- Lowest member of a wearable seat's leg: it carries the sitter to the floor and slides in a strut to set the length. Heights are from the foot's centre, at the longest setting.
- Foot: a 35 mm rubber ball, with a socket 16.1 wide × 16.6 mm fore and aft whose floor lies 4 mm below centre.
- Strut: its mouth is at 119.5 mm; the passage is 16.4 wide × 16.9 mm at its tightest, and open in front from 11 mm above the mouth. Nothing may stand above 288 mm.
- Five lengths, 10 mm apart, all shorter than or equal to this one.
- A catch in the strut enters the rear face by 2.35 mm. Its tooth is 15.6 mm wide, its tip spans 274.4 to 278.1 mm, and its underside falls 31° toward the leg.
- A 4 mm pin from each side, at 275.5 mm, reaches 5 mm into the leg; the pins must end the travel and keep the leg's top from swinging forward.
- Load: 750 N at the foot, up to 30° off the leg's line, fore and aft.
- Dusty workshops; 2,000 a year.

The load bends the leg most at the strut's mouth: 750 N × 119.5 mm × sin 30° = 45 N m. The passage leaves me 16 × 16.5 mm, so the metal belongs in the front and rear faces. I die-cast it in A380 and pocket it from both sides, down to a 1.2 mm web in the middle with diagonal ribs. The flanges grow from 1.3 mm at the foot to 3.6 mm near the mouth, where the section modulus of about 600 mm³ gives 75 MPa. The die parts in the web, and every pocket has draft.

Five notches in the rear face, 10 mm apart and 2.55 mm deep, follow the tooth's slope, so the load does not wedge the tooth out. Each side has a blind groove for its pin, which leaves the web whole. The grooves run 0.4 mm past the end settings, so the tooth takes the sitter's push along the leg. The pins only hold the top back, with 45 N m / 156 mm = 290 N between them.

The part in CadQuery (millimetres):

```python
"""Inner leg. From the centre of the foot; pocketed from both sides, with a rack and two guide grooves at its top."""

import math
import cadquery as cq

CAST_DRAFT = 1.5
PLAY = 0.2
OVERRUN = 0.4
RUNNING = 0.2
GUIDE_Z = -204
GUIDE_D = 4
LEG_Y, FOOT_Z, LEG_X, LEG_DEEP, LEG_END, LEG_EDGE_R = -21, -479.5, 8, 16.5, -4, 0.8
LEG_TOP, LEG_DRAFT = 284.5, 1
STEP, LENGTHS = 10, 5
LEG_WEB, RIB, RIB_PITCH, RIB_FROM = 1.2, 1.2, 10.4, -2.5
FLANGES = [1.3] * 5 + [1.5, 1.8, 2.1, 2.4, 2.7, 3.1, 3.5, 3.6, 3.6, 3.3, 2.9, 2.5, 2.2, 1.9, 1.6, 1.4, 1.3, 1.3]  # at each field of the truss; thickest where the leg enters the strut and bends most
RACK_RELIEF = (3.5, 6.9, 231, 281)  # a pocket before the guide groove: from and to in y, and in z
LATCH_AT = (-34.7, -215)
LATCH_TOP = 15.6
TOOTH = [(5.3, 11.4), (7.8, 9.9), (7.8, 13.6)]  # of the strut's catch, measured from the pivot at LATCH_AT on which the catch swings; hooked, so that its load passes through that pivot


def sin(angle):
    return math.sin(math.radians(angle))


def tan(angle):
    return math.tan(math.radians(angle))


def bearing_of(start, end):
    return math.degrees(math.atan2(end[1] - start[1], end[0] - start[0]))


LEG_TRAVEL = STEP * (LENGTHS - 1)


def side_pocket(corners):
    """A drafted pocket with rounded corners (y, z), from the leg's left side to its web."""
    profile = cq.Sketch().polygon(corners + corners[:1]).vertices().fillet(1)
    return (
        cq.Workplane("YZ", origin=(-LEG_X, 0, 0))
        .placeSketch(profile)
        .extrude(LEG_X - LEG_WEB / 2, taper=3)
    )


def leg_pocket(flange):
    """One field of the truss, from the leg's left side."""
    room = LEG_DEEP / 2 - flange
    lean = RIB / 2 / sin(bearing_of((0, 0), (RIB_PITCH, 2 * room)))
    corners = [(-room, lean - RIB_PITCH), (room - 2 * room * lean / RIB_PITCH, 0), (-room, RIB_PITCH - lean)]
    return side_pocket(corners).faces(">X").edges().fillet(0.5)


half, guide = LEG_DEEP / 2, GUIDE_Z - FOOT_Z - LEG_TRAVEL / 2
rack = []
for k in range(LENGTHS):
    z, floor = LATCH_AT[1] - FOOT_Z - k * STEP, LATCH_AT[0] + TOOTH[1][0] - LEG_Y + PLAY
    lip = TOOTH[0][1] + (LATCH_AT[0] + TOOTH[0][0] - LEG_Y + half + 1) * tan(-bearing_of(*TOOTH[:2]))
    rack.append([(floor, z + TOOTH[1][1] - 0.15), (floor, z + TOOTH[2][1] + 0.25), (-half - 1, z + LATCH_TOP - PLAY), (-half - 1, z + lip - 0.03)])

# the drafted room that the truss may fill
low, high = LEG_END + 2.5, guide - LEG_TRAVEL / 2 - 5
truss_room = (
    cq.Workplane("YZ", origin=(-LEG_X, 0, (low + high) / 2))
    .rect(LEG_DEEP, high - low)
    .extrude(LEG_X, taper=3)
)
pockets = cq.Workplane("XY")
for k, flange in enumerate(FLANGES):
    field = (
        leg_pocket(flange)
        .rotate((0, 0, 0), (1, 0, 0), 180 * k)
        .translate((0, 0, RIB_FROM + k * RIB_PITCH))
    )
    pockets = pockets.union(field.intersect(truss_room))

# the groove of the guide pin, which leaves the web whole
widening = LEG_X * tan(CAST_DRAFT)
groove_width = GUIDE_D + RUNNING + 2 * widening
groove = (
    cq.Workplane("YZ", origin=(-LEG_WEB / 2 - LEG_X, 0, guide))
    .slot2D(LEG_TRAVEL + 2 * OVERRUN - RUNNING + groove_width, groove_width, 90)
    .extrude(LEG_X, taper=CAST_DRAFT)
)
back, front, low, high = RACK_RELIEF
relief = side_pocket([(back, low), (front, low), (front, high), (back, high)])
pockets = pockets.union(groove).union(relief)

leg = (
    cq.Workplane("YZ", origin=(0, 0, (LEG_TOP + LEG_END) / 2))
    .placeSketch(cq.Sketch().rect(LEG_DEEP, LEG_TOP - LEG_END).vertices().fillet(2))
    .extrude(LEG_X, both=True, taper=LEG_DRAFT)
    .faces("|X")
    .edges()
    .fillet(LEG_EDGE_R)
)
for notch in rack:
    # narrowest at the middle of the leg, wider towards both sides
    cutter = (
        cq.Workplane("YZ", origin=(-LEG_X, 0, 0))
        .polyline(notch)
        .close()
        .offset2D(widening, "intersection")
        .extrude(LEG_X, taper=CAST_DRAFT)
    )
    leg = leg.cut(cutter).cut(cutter.mirror("YZ"))

result = leg.cut(pockets).cut(pockets.mirror("YZ"))
```
